This base stands on a bench and carries a small servo's bracket, whose 2.4 mm plate is held by two M4 x 12 screws with 0.5 mm washers. Taking the point midway between those screws on the base's top face as datum, the screws stand at 26.2 mm left and right, the plate is 60.5 mm wide and reaches 31 mm forward, and a payload of 21 N hangs 35 mm forward, anywhere from 31 mm left to 11 mm right. About 56 mm forward and 7.5 mm below the top, an M4 screw with a nut 7 mm across flats and 3.2 mm thick must clamp the user's own parts at any place along 40 mm sideways; each customer makes one base on a home printer.

PLA suits a one-off on a home printer. The frame prints with its top face on the bed, so the plate gets a flat seat; supports carry the long slot.

The payload hangs just beyond the plate's front edge, so that edge presses on the side bars with 21 x 35 / 31 = 24 N. The right bar is 8.8 x 3.5 mm. Even with all of that load it sees about 230 N mm / 18 mm³ = 13 MPa. The left bar takes nearly everything when the load is out to the left, and its arch makes it about 7 mm deep under the plate's edge.

The bars at front and rear are 15 mm high. The rear one takes the two screws 9.1 mm deep, in 3.4 mm holes. The front slot is 52 x 4.8 mm, for 48 mm of shift. Behind it a channel 7.4 mm high, open at the left end, takes the nut and keeps it from turning.

The part in CadQuery (millimetres):

```python
"""Frame, drawn top face up, with forward toward -Y. The brief's datum, midway between the plate's screws on the top face, is at (0, -9.3, 15)."""

import cadquery as cq

LEAD_IN = 0.3
PLATE_L = 60.5
SLOT_PITCH = 52.4
FIXING_Y = -9.3
M4_PILOT = 3.4
FRAME_H, FRAME_LEFT, FRAME_RIGHT, FRAME_FRONT = 15, -32.3, 36.7, -65
BAR_W, WIDE_BAR_W, WINDOW_L, THIN_BAR_H = 8.8, 9.5, 43, 3.5
ARCH_R, ARCH_Y = 50, -22  # the left bar deepens in an arch toward the front
FRAME_REAR = FIXING_Y + BAR_W / 2  # the rear bar lies under the bracket
TRACK_W = 4.8
TRACK_L = 52
TRACK_X = 3
NUT_WAY_W, NUT_WAY_DEPTH, NUT_WAY_Y = 7.4, 3.6, -61  # a channel from the front bar's left end keeps the nut from turning


def bar(corner, length, width, height):
    """A box with its low corner at the given point."""
    return cq.Workplane("XY", origin=corner).box(length, width, height, centered=False)


window_x, window_front = FRAME_LEFT + WIDE_BAR_W, FRAME_FRONT + WIDE_BAR_W

arch = (
    cq.Workplane("YZ", origin=(FRAME_LEFT, ARCH_Y, FRAME_H - THIN_BAR_H))
    .moveTo(ARCH_R, 0)
    .lineTo(0, 0)
    .tangentArcPoint((-ARCH_R, -ARCH_R), relative=False)
    .lineTo(ARCH_R, -ARCH_R)
    .close()
    .extrude(WIDE_BAR_W)
)
track = (
    cq.Workplane("XZ", origin=(TRACK_X, FRAME_FRONT, FRAME_H / 2))
    .slot2D(TRACK_L, TRACK_W)
    .extrude(-WIDE_BAR_W)
)
nut_way = bar(
    (FRAME_LEFT, NUT_WAY_Y, (FRAME_H - NUT_WAY_W) / 2),
    TRACK_X + (TRACK_L + TRACK_W) / 2 - FRAME_LEFT,
    NUT_WAY_DEPTH,
    NUT_WAY_W,
)

frame = (
    bar((FRAME_LEFT, FRAME_FRONT, 0), FRAME_RIGHT - FRAME_LEFT, WIDE_BAR_W, FRAME_H)
    .union(bar((FRAME_LEFT, FRAME_FRONT, 0), WIDE_BAR_W, FRAME_REAR - FRAME_FRONT, FRAME_H))
    .cut(arch)
    .union(bar((window_x + WINDOW_L, window_front, FRAME_H - THIN_BAR_H), BAR_W, FRAME_REAR - window_front, THIN_BAR_H))
    .union(bar((FRAME_LEFT, FRAME_REAR - BAR_W, 0), PLATE_L / 2 - FRAME_LEFT, BAR_W, FRAME_H))  # rear bar
    .edges("|Z")
    .filter(lambda e: e.Length() > FRAME_H - 1)
    .fillet(0.4)
    .cut(track)
    .cut(nut_way)
)

# Screw holes, with a lead-in chamfer at the top face
result = (
    frame.copyWorkplane(cq.Workplane("XY", origin=(0, FIXING_Y, FRAME_H)))
    .pushPoints([(i * SLOT_PITCH / 2, 0) for i in (-1, 1)])
    .cskHole(M4_PILOT, M4_PILOT + 2 * LEAD_IN, 90)
)
```
